A prosthetic knee for a 150 kg wearer needs its moving half, which joins the socket's pyramid to a damper rod. From the knee axis and middle plane, two 28 mm needle bearings sit 11.2 to 21.2 mm out, and a fixed yoke's ears stand 23.5 mm out, with a 0.9 mm thrust washer before each. Two M3 set screws, 9.5 mm out, hold a spacer between the bearings. The pyramid's M12x1 stud enters on a line leaning 7 degrees back; its shim seats 28.5 mm up that line, on a dome of 25 mm radius centred 5 mm up. A 4 mm dowel crosses the stud 18 mm up that line. An 8 mm rod pin lies 25 mm behind and 4 mm above; the rod's eye is 13 mm wide and pushes with up to 10.4 kN. Straightening ends on two 5.9 mm bumpers, 21 mm ahead, 18 mm out and 7 mm up. They sit in the yoke's metal fingers, which begin 13.5 mm out and 16.4 mm ahead, and end 6.5 mm up, with a 1.1 mm square rebate along their upper rear edge. Bending ends at 116 degrees on two pads behind the rod pin, each held by an M2.5 screw 15 mm out. A 15 x 5 mm magnet must face a sensor 29.6 mm ahead and 8 to 26 mm below the axis. We make 1,500 a year, for use in dripping water.

Bearings, pyramid and rod pin must stay true to one another under 10.4 kN, so the head is one piece. At 1,500 a year it is milled from 7075-T6, whose strength also suits the fine M12 thread.

The body is 45 mm wide, which leaves 0.1 mm beside each washer. Its bearing bore is 27.97 mm, a press fit. Behind, the lever is slotted 13.5 mm wide for the rod's eye, so each arm is 15.75 mm thick. An 11 mm bore in each arm takes a plain bush 15 mm long. If only the inner half of the bush bears, 5.2 kN presses it with 87 MPa, so a fibre-filled bush rated for 150 MPa is used.

The stop lugs in front have a 25 mm radius, just enough to cover the bumpers completely. Their faces are tilted 1.4 degrees, so the bumpers are squeezed before metal lies flat on metal. The magnet sits in a flat round seat, sunk 1.4 mm.

CAD program (build123d, mm):

```python
"""Head."""

import functools
import math
from build123d import *

PIN_X, PIN_Z = -25, 4               # rod pin in the head's lever
PYRAMID_LEAN = 7
BOND = 0.1                          # play of bonded seats
LEAD_IN = 0.4
DRILL_POINT = 118
BEARING_D = 28
BEARING_SEAT = BEARING_D - 0.03                         # R7, for a drawn cup in aluminium
HEAD_HALF, BARREL_R, HUB_R, DRUM_HALF = 22.5, 21.5, 16, 13
DOME_R, DOME_RISE, DOME_TOP = 25, 5, 28.5               # modular pyramid adapter: SR 25 dome
LEVER_TIP, LEVER_R, LEVER_TOP_SLOPE, LEVER_UNDER_SLOPE = (-27.6, 4.7), 10.2, 4, 11
LEVER_BLEND, HUB_BLEND, STOP_BLEND = 8, 3.3, 2.1
STOP_FACE_Z, STOP_TILT, STOP_LUG_R, STOP_LUG_ARC = 7, 1.4, 25, (5, 24)      # the lug's radius, and the angles between which it keeps it
HEAD_EDGE = 0.6
LOBE_R, LOBE_OFFSET, LOBE_ANGLE = 19, 5.5, 217
FORK_HALF, FORK_FLOOR, FORK_ROOF, FORK_LIP, FORK_R = 6.75, -15.8, 14, -23, 3.3
FORK_RELIEF = (-14.3, -9)           # floor and top of the room for the rod eye's collar
ROD_BUSH_D = 11
MAGNET_D, MAGNET_T, MAGNET_ANGLE, MAGNET_SUNK = 15, 5, 310, 1.4      # wide enough to reach the sensor from the straight knee to the seated one
SPACER_SCREW_Y, SPACER_SCREW_ANGLE = 9.5, 222
HEAD_POCKET, HEAD_POCKET_AT = (12.6, 22), (-3.8, -15.3)      # under the drum: its size; its middle and floor
PAD_Y = 15
PAD_SCREW_ANGLE = 215
STUD_D = 12
STUD_PITCH = 1
DOWEL_D = 4
DOWEL_R = 18
FINGER_TOP = 6.5
BASE = (Align.CENTER, Align.CENTER, Align.MIN)
SIDES = (-1, 1)


def polar(radius, angle, centre=(0, 0)):
    return (centre[0] + radius * math.cos(math.radians(angle)), centre[1] + radius * math.sin(math.radians(angle)))


def in_side_view(point, y=0):
    return Vector(point[0], y, point[1])


PYRAMID_AXIS = in_side_view(polar(1, 90 + PYRAMID_LEAN))


def hole(at, along, d, depth, **more):
    """A drilled hole, `depth` at its full diameter. More words: tap, tap_depth, pitch, ream, countersink, point."""
    return {"at": tuple(Vector(at)), "along": tuple(Vector(along).normalized()), "d": d, "depth": depth, **more}


def point_of(d, angle=DRILL_POINT):
    return d / 2 / math.tan(math.radians(angle / 2))


def drill(holes):
    """Takes the holes out of the piece that is being built."""
    for h in holes:
        top = Plane(h["at"], z_dir=h["along"])
        cuts = [Solid.make_cylinder(h.get("ream", h["d"]) / 2, h["depth"] + 1, top.offset(-1)),
                Solid.make_cone(h["d"] / 2, 0, point_of(h["d"], h.get("point", DRILL_POINT)), top.offset(h["depth"]))]
        if "tap" in h:
            cuts.append(Solid.make_cylinder(h["tap"] / 2, h["tap_depth"] + 1, top.offset(-1)))
        if "countersink" in h:
            cuts.append(Solid.make_cone(h["countersink"] / 2 + 1, 0, h["countersink"] / 2 + 1, top.offset(-1)))
        for cut in cuts:
            add(cut, mode=Mode.SUBTRACT)


def corner_at(builder, point):
    return builder.vertices().sort_by_distance((*point, 0))[0]


def lever_outline():
    """The lever from the side: its round tip, and flanks that run in to the hub."""
    top, under = polar(LEVER_R, 90 + LEVER_TOP_SLOPE, LEVER_TIP), polar(LEVER_R, 270 - LEVER_UNDER_SLOPE, LEVER_TIP)
    with BuildSketch() as lever:
        with BuildLine():
            ThreePointArc(top, polar(LEVER_R, 180, LEVER_TIP), under)
            Polyline(under, polar(DOME_R, -LEVER_UNDER_SLOPE, under), polar(DOME_R, LEVER_TOP_SLOPE, top), top)
        make_face()
    return lever.sketch


def under_stop_face():
    """All that lies under the head's stop face, from the side."""
    with BuildSketch() as under:
        with Locations(Rot(0, 0, STOP_TILT) * Pos(0, FINGER_TOP)):
            Rectangle(4 * DOME_R, 2 * DOME_R, align=(Align.CENTER, Align.MAX))
    return under.sketch


def stop_lug():
    """The lug that covers the bumpers: an arc about the knee axis, and flanks that run into the barrel."""
    (low, high), flank = STOP_LUG_ARC, math.degrees(math.acos(BARREL_R / STOP_LUG_R))
    with BuildSketch() as lug:
        with BuildLine():
            RadiusArc(polar(STOP_LUG_R, high), polar(STOP_LUG_R, low), STOP_LUG_R)
            Polyline(polar(STOP_LUG_R, low), polar(BARREL_R, low - flank), (0, 0), polar(BARREL_R, high + flank), polar(STOP_LUG_R, high))
        make_face()
    return lug.sketch


def head_outline(drum):
    """The head from the side: in the middle (drum), or at its ends, where the hub is cut back for the yoke's fingers."""
    with BuildSketch(Plane.XZ) as outline:
        Circle(BARREL_R)
        add(stop_lug())
        if drum:
            with Locations(polar(LOBE_OFFSET, LOBE_ANGLE)):
                Circle(LOBE_R)
        else:
            add(under_stop_face(), mode=Mode.SUBTRACT)
            Circle(HUB_R)
        add(lever_outline())
        fillet(corner_at(outline, polar(BARREL_R, 133)), LEVER_BLEND)
        fillet(corner_at(outline, polar(LOBE_R + LOBE_OFFSET, 197) if drum else polar(HUB_R, 211)), HUB_BLEND)
        if not drum:
            fillet(corner_at(outline, (HUB_R, STOP_FACE_Z)), STOP_BLEND)
    return outline.sketch


def towards(radius, angle, y=0, centre=(0, 0)):
    """A point on a circle in the side view, and the way from it to the circle's centre."""
    return in_side_view(polar(radius, angle, centre), y), in_side_view(polar(-1, angle))


HEAD_HOLES = [hole(PYRAMID_AXIS * DOME_TOP, -PYRAMID_AXIS, STUD_D - STUD_PITCH, 19, tap=STUD_D, pitch=STUD_PITCH, tap_depth=17.5),
              *(hole(*towards(LOBE_R + LOBE_OFFSET, SPACER_SCREW_ANGLE, side * SPACER_SCREW_Y), 2.5, 13, tap=3, tap_depth=12, countersink=4.4) for side in SIDES),
              *(hole(*towards(LEVER_R, PAD_SCREW_ANGLE, side * PAD_Y, LEVER_TIP), 2.05, 5, tap=2.5, tap_depth=4.2) for side in SIDES)]


@functools.cache
def head_blank():
    """The head before its fork is slotted and its small holes are drilled."""
    with BuildPart() as head:
        with Locations(Plane(PYRAMID_AXIS * DOME_RISE, x_dir=(-1, 0, 0), z_dir=(0, 1, 0))):
            Sphere(DOME_R)
        Box(3 * DOME_R, 2 * HEAD_HALF - 1, 3 * DOME_R, mode=Mode.INTERSECT)
        with Locations(Plane(PYRAMID_AXIS * DOME_TOP, z_dir=PYRAMID_AXIS)):
            Box(DOME_R, DOME_R, DOME_R, align=BASE, mode=Mode.SUBTRACT)
        for side in SIDES:
            extrude(Plane.XZ.offset(side * DRUM_HALF) * under_stop_face(), DOME_R, dir=(0, -side, 0), mode=Mode.SUBTRACT)
        extrude(head_outline(drum=True), DRUM_HALF, both=True)
        extrude(head_outline(drum=False), HEAD_HALF, both=True)
        chamfer([e for k in (0, -1) for e in head.faces().sort_by(Axis.Y)[k].edges()], HEAD_EDGE)
        for x, z, d in ((0, 0, BEARING_SEAT), (PIN_X, PIN_Z, ROD_BUSH_D)):
            for side in SIDES:
                with Locations(Plane((x, side * HEAD_HALF, z), z_dir=(0, -side, 0))):
                    Cylinder(d / 2, 2 * DOME_R, mode=Mode.SUBTRACT)
                    Cone(d / 2 + LEAD_IN, d / 2, LEAD_IN, align=BASE, mode=Mode.SUBTRACT)
    return head.part


def head_pocket():
    with BuildSketch(Plane(in_side_view(HEAD_POCKET_AT))) as pocket:
        RectangleRounded(*HEAD_POCKET, FORK_R)
    return pocket.sketch


def facing(at, out):
    return Plane(at, z_dir=out).location


with BuildPart() as head:
    add(head_blank())
    for floor, roof in (FORK_RELIEF, (FORK_FLOOR, FORK_ROOF), (FORK_LIP, DOME_R)):
        with BuildSketch(Plane.YZ.offset(floor)):
            with Locations((0, roof)):
                RectangleRounded(2 * FORK_HALF, 3 * DOME_R, FORK_R, align=(Align.CENTER, Align.MAX))
        extrude(amount=-DOME_R, mode=Mode.SUBTRACT)
    extrude(head_pocket(), -DOME_R, mode=Mode.SUBTRACT)
    with Locations(facing(*towards(BARREL_R, MAGNET_ANGLE))):
        Cylinder((MAGNET_D + BOND) / 2, MAGNET_T + MAGNET_SUNK, align=BASE, mode=Mode.SUBTRACT)
    with Locations(PYRAMID_AXIS * DOWEL_R):
        Cylinder(DOWEL_D / 2, 2 * DOME_R, rotation=(90, 0, 0), mode=Mode.SUBTRACT)
    drill(HEAD_HOLES)

result = head.part
```
